The forks of our pallet truck are too weak along their lower edges. Design the stiffener, two to a fork and two forks to a truck, so 1200 a year.

A fork is a channel, open below: top 160 x 5 with its upper face 85 mm above the floor, and 5 mm webs whose lower edges lie at 25 mm for the first 650 mm, then slope down to 12 mm at 820 mm. It is welded to a heel plate. Measure lengths from the plate's face.

The load alone, just leaving the floor, gives one fork 7.4 kN down at 600 mm and 5.1 kN up from its roller at 1008 mm. A rod inside pushes the front end forward with 29 kN, about 63 mm above the floor.

Free room is 12 mm inward from each web, up to 850 mm from the heel, where a pivot boss begins. Keep the stress under 150 MPa anywhere, and under 70 MPa at the heel's weld.

The roller's push bends the fork upward and stretches its lower edge, while the rod adds 29 kN of tension. Steel is missing low down, so I put a flat bar inside each web, flush with its lower edge until the web deepens at 650 mm: 8 x 25 mm S355, sawn to length and welded on.

With both bars the section's centre drops from about 70 to 63 mm, level with the rod, so the rod hardly bends the fork. The second moment rises from 433,000 to 786,000 mm⁴.

At the heel the moment is 5.1 × 1008 - 7.4 × 600, about 0.7 kNm. With the rod's tension, the lower edge sees some 50 MPa, against about 115 without bars. The truck's own weight, part of which also rests on the rollers, adds about 0.14 kNm there and brings the 50 to 57 MPa, still under 70. Under the load the moment is 5.1 × 408 = 2.1 kNm, which gives about 120 MPa instead of 265.

That peak lies 600 mm out, so a short gusset at the heel wouldn't do. The bar runs 840 mm, from the heel plate almost to the pivot boss.

The part in OpenSCAD (millimetres):

```openscad
// Fork bar. x runs across from the bar's middle, y from the truck's front, with the heel plate's face at 500, and z up from the floor.

$fn = 96;

TONGUE = [72, 496];
HEEL = TONGUE[1] + 4;  // the heel plate's face, 4 mm behind the rearmost edge of the truck's body
FORK_LOW = 25;
FORK_BAR = [8, 25];  // inside each web's lower edge: the root's weld sees 57 MPa laden
FORK_BAR_END = 1340;

translate([-FORK_BAR[0] / 2, HEEL, FORK_LOW])
    cube([FORK_BAR[0], FORK_BAR_END - HEEL, FORK_BAR[1]]);
```
